Under the cushion of a care robot's folding seat, this board spreads a sitter's 100 kg onto two steel tubes, each 20 mm square, that run across the seat with their centres 96 and 271 mm from the hinge axis. Each tube has two 4 mm holes in its top wall, 80 mm either side of the middle, which a driver reaches from below, and the 2 mm wall lies against the board. The seat folds into a bay 430 mm wide, where with the lift down the board's outer 95 mm stands between the robot's two arms, about 395 mm apart, the board must stay 26 mm clear of a cover of 40 mm radius round the hinge, a foam cushion is bonded on top, and the homes take 300 seats a year.

Birch plywood is stiff and light, holds screws and bonds well to foam. It needs only a router and a drill.

With the whole 981 N midway between the tubes, the moment is 981 × 0.175 / 4 = 43 N m. A board 330 mm wide and 9 mm thick has a section modulus of 4,455 mm³, so the stress is about 10 MPa, or 11 MPa with the load on the overhanging edge, low for birch plywood.

The edge nearest the hinge lies 66 mm from its axis, which is the cover's 40 mm plus the 26 mm gap. The board is 255 mm deep and overhangs the outer tube's centre by 50 mm. Its width leaves 50 mm on each side of the bay and, when folded, about 32 mm to each arm, and the corners are rounded to 20 mm.

Four 2.5 mm pilot holes match the tubes' holes. Tapping screws 9.5 mm long pass the 2 mm wall and bite 7.5 mm, so their points stay below the cushion.

CAD program (FreeCAD, mm):

```python
"""Seat board."""

import FreeCAD as App
import Part
from FreeCAD import Vector

FINGER_GAP = 26
HINGE_COVER_R = 40
SEAT_HALF, SEAT_DEEP, SEAT_ROOT = 165, 255, HINGE_COVER_R + FINGER_GAP
SEAT_TUBE_YS = (SEAT_ROOT + 30, SEAT_ROOT + 205)
SEAT_BOARD_Z = -9
SEAT_BOARD_T = 9
SIDES = (1, -1)

SEAT_BOARD_PILOT = 2.5

board = Part.makeBox(2 * SEAT_HALF, SEAT_DEEP, SEAT_BOARD_T, Vector(-SEAT_HALF, SEAT_ROOT, SEAT_BOARD_Z))
corners = [e for e in board.Edges if e.BoundBox.ZLength > SEAT_BOARD_T / 2]
board = board.makeFillet(20, corners)

pilots = [
    Part.makeCylinder(SEAT_BOARD_PILOT / 2, SEAT_BOARD_T + 2, Vector(s * 80, y, SEAT_BOARD_Z - 1))
    for y in SEAT_TUBE_YS
    for s in SIDES
]

result = board.cut(pilots)
Part.show(result)
```
